When a model warship sinks, this small deckhouse must come off by itself, rise, and mark the wreck with a line.
- x is measured from the centre line, y aft from the stem, z from the deck.
- It stands loose on the deck, round three cones 12 mm across at the foot and 6 mm high, at (25, 1,040.5), (-25, 1,040.5) and (-25, 1,087.5).
- A line spool, 24 mm across and 12 mm high, stands inside it at (-6, 1,059).
- A roof of 1 mm plastic, about 8 g, is glued on at z = 19; the line is fixed under it.
- Room: another deckhouse ends at y = 1,018, and a valve lever's opening begins at x = 58.5. Overhead, a platform 40 mm wide on that deckhouse's tower reaches aft to y = 1,036; its underside is at z = 61.
- It shows three scuttles a side, at y = 1,048, 1,070 and 1,092.
- It must float with its roof on, even when full of water.

Since it must float even when flooded, the wood itself has to carry it. I rout a thick-walled frame from cedar, 92 mm wide, 84 mm long and 19 mm high. Its walls are 14 mm at the sides and 11.5 mm at the ends, about 73 cm³ of wood. At 0.37 g/cm³ that weighs 27 g; with the 8 g roof, roughly 45 g of lift remains.

The opening, 64 by 61 mm, goes right through. With cones and spool moved as below, it clears the spool and passes the feet of the cones by 1 mm, so they place the house on deck. As it rises, the cones narrow and the gap grows, so it is unlikely to jam on them when the ship lies over.

Round the cones' given places the house would begin at y = 1,022. The platform would then overhang its forward end by 14 mm, 41 mm above the roof, and could catch it as it rises. So I set the house 16 mm further aft, from y = 1,038 to 1,122, which leaves 2 mm between house and platform as seen from above. Cones and spool must go with it: I ask the deck's designer to move them 16 mm aft too, the cones to y = 1,056.5 and 1,103.5, the spool to y = 1,075. Where they are now, the forward cones would stand under the house's wall. If the ship sinks by the stern, the house can still drift under the platform, but its lift acts aft of the platform's edge and should tip it out.

The forward wall stands 20 mm clear of the next deckhouse. The scuttles are blind holes, 3 mm across and 3 mm deep, which mark the sides without opening them. They keep their given y, so the foremost lies 10 mm from the house's forward end.

CAD program (CadQuery, mm):

```python
"""After house. The after house lies loose on its pegs, and floats off on its line when the ship sinks."""

import cadquery as cq

PORT, STARBOARD = 1, -1
SIDES = (PORT, STARBOARD)
CORNER_R = 4.5
HOUSE_H = 19
FLOAT_Y, FLOAT_HALF, FLOAT_WALL = (1038, 1122), 46, 9  # it rises clear of the platform, which reaches aft to 1036
SCUTTLE_Y, SCUTTLE_D = (1048, 1070, 1092), 3

length = FLOAT_Y[1] - FLOAT_Y[0]
base = cq.Workplane("XY", origin=(0, sum(FLOAT_Y) / 2, 0))
room = (
    base.rect(2 * (FLOAT_HALF - FLOAT_WALL - 5), length - 2 * FLOAT_WALL - 5)
    .extrude(HOUSE_H)
    .edges("|Z")
    .fillet(CORNER_R)
)
house = base.rect(2 * FLOAT_HALF, length).extrude(HOUSE_H).edges("|Z").fillet(1.6).cut(room)
for side in SIDES:
    scuttles = (
        cq.Workplane("YZ", origin=(side * FLOAT_HALF, 0, HOUSE_H - 6))
        .pushPoints([(y, 0) for y in SCUTTLE_Y])
        .circle(SCUTTLE_D / 2)
        .extrude(-side * 3)
    )
    house = house.cut(scuttles)

result = house
```
